- Purpose: keeps a cable in line sideways as it enters or leaves the travelling guide of a cable reel. The rollers stand in pairs, with the cable between them.
- Axle: a fixed brass sleeve, 6 mm across and 48 mm long, clamped between two flat plates 48 mm apart.
- Partner: an equal roller, its axis 28 mm away.
- Cable: 7.7 mm across, polyurethane jacket. It passes about 34 mm above the lower plate and must run freely between the pair.
- Room: the guide's walls start 16 mm from the axis.
- Load: up to 250 N sideways, when a 490 N pull leaves 30° off line.
- Grit, water and sewage come in on the cable. No one oils it.
- 1,200 a year.

With no oil and plenty of grit, I want a roller that is its own bearing. Acetal runs dry on brass, doesn't rust and is gentle on the cable's jacket. It is turned from bar in one chucking.

The diameter follows from the gap. Two 19 mm rollers on axes 28 mm apart leave 9 mm, which passes the 7.7 mm cable with 1.3 mm to spare.

The bore is 6.2 mm, 0.2 over the sleeve, so that fine dirt doesn't jam it. The length is 47.4 mm, 0.6 less than the space between the plates. Both ends taper to 15 mm over 6 mm, which keeps the faces that rub on the plates small. The cable still runs on the straight part.

Pressure on the bore is 250 / (6 × 47.4) = 0.9 MPa, low for acetal at hand-cranked speed.

The model, in FreeCAD:

```python
"""Upright roller."""

import FreeCAD as App
import Part
from FreeCAD import Vector

CARRIAGE_H = 48
UPRIGHT_D = 19
SLEEVE_D = 6


def turned(*points):
    """The solid turned about Z from the face through (r, z) points."""
    outline = [Vector(r, 0, z) for r, z in points]
    face = Part.Face(Part.makePolygon(outline + outline[:1]))
    return face.revolve(Vector(0, 0, 0), Vector(0, 0, 1), 360)


length, r, bore = CARRIAGE_H - 0.6, UPRIGHT_D / 2, SLEEVE_D / 2 + 0.1
result = turned((bore, 0), (r - 2, 0), (r, 6), (r, length - 6), (r - 2, length), (bore, length))

Part.show(result)
```
